When someone drags a waffle iron by its cord, the pull of up to 150 N must stop here, before it reaches the connections. The 7.8 mm round cord runs along x under a flat saddle that has a cross groove 4 mm wide and 1.2 mm deep; with the origin midway between two bosses on their downward faces, the saddle is 6.4 mm above, and the bosses have pilot holes for 2.9 mm tapping screws at y = ±8 mm. A cover closes the space 8.3 mm below the faces, screw heads take 2.4 mm of that, and the yearly need is 200,000.

The bosses already fix the gap, so a straight bar screwed hard against them squeezes the cord from 7.8 to 6.4 mm, or 18 %, however tight the screws are.

Squeeze alone relies on friction. A ridge 1 mm high across the cord's path, opposite the saddle's groove, also kinks the cord, so a pull has to drag it round a bend. The ridge's tip is rounded to spare the jacket.

The bar is 24 mm long, 8 mm wide and 4 mm thick, with round ends. With the screw heads it takes 6.4 mm of the 8.3 mm below the faces.

Glass-filled nylon is tough and insulates next to the mains cord. The ridge tapers, and the tool parts at the gripping face, so a plain two-part mould makes it.

The part in FreeCAD (millimetres):

```python
"""Cord clamp."""

import FreeCAD as App
import Part
from FreeCAD import Vector

CLEAR_3 = 3.4
CORD_Y = 105
CLAMP_X, CLAMP_T, CLAMP_RIDGE = -36, 4, 1
CLAMP_SCREWS = [(CLAMP_X, CORD_Y + s * 8) for s in (1, -1)]

outline = Part.Wire([
    Part.LineSegment(Vector(4, -8, 0), Vector(4, 8, 0)).toShape(),
    Part.Arc(Vector(4, 8, 0), Vector(0, 12, 0), Vector(-4, 8, 0)).toShape(),
    Part.LineSegment(Vector(-4, 8, 0), Vector(-4, -8, 0)).toShape(),
    Part.Arc(Vector(-4, -8, 0), Vector(0, -12, 0), Vector(4, -8, 0)).toShape(),
])
clamp = Part.Face(outline).extrude(Vector(0, 0, -CLAMP_T))
for _, y in CLAMP_SCREWS:
    clamp = clamp.cut(
        Part.makeCylinder(CLEAR_3 / 2, CLAMP_T, Vector(0, y - CORD_Y, -CLAMP_T))
    )

# kinks the cord into the saddle's groove
profile = Part.makePolygon([
    Vector(1.3, -4, 0),
    Vector(0.7, -4, CLAMP_RIDGE),
    Vector(-0.7, -4, CLAMP_RIDGE),
    Vector(-1.3, -4, 0),
    Vector(1.3, -4, 0),
])
ridge = Part.Face(profile).extrude(Vector(0, 8, 0))
top_edges = [
    e for e in ridge.Edges
    if e.BoundBox.ZMin > CLAMP_RIDGE - 0.01 and e.BoundBox.YLength > 7
]
ridge = ridge.makeFillet(0.5, top_edges)

result = clamp.fuse(ridge).removeSplitter()
Part.show(result)
```
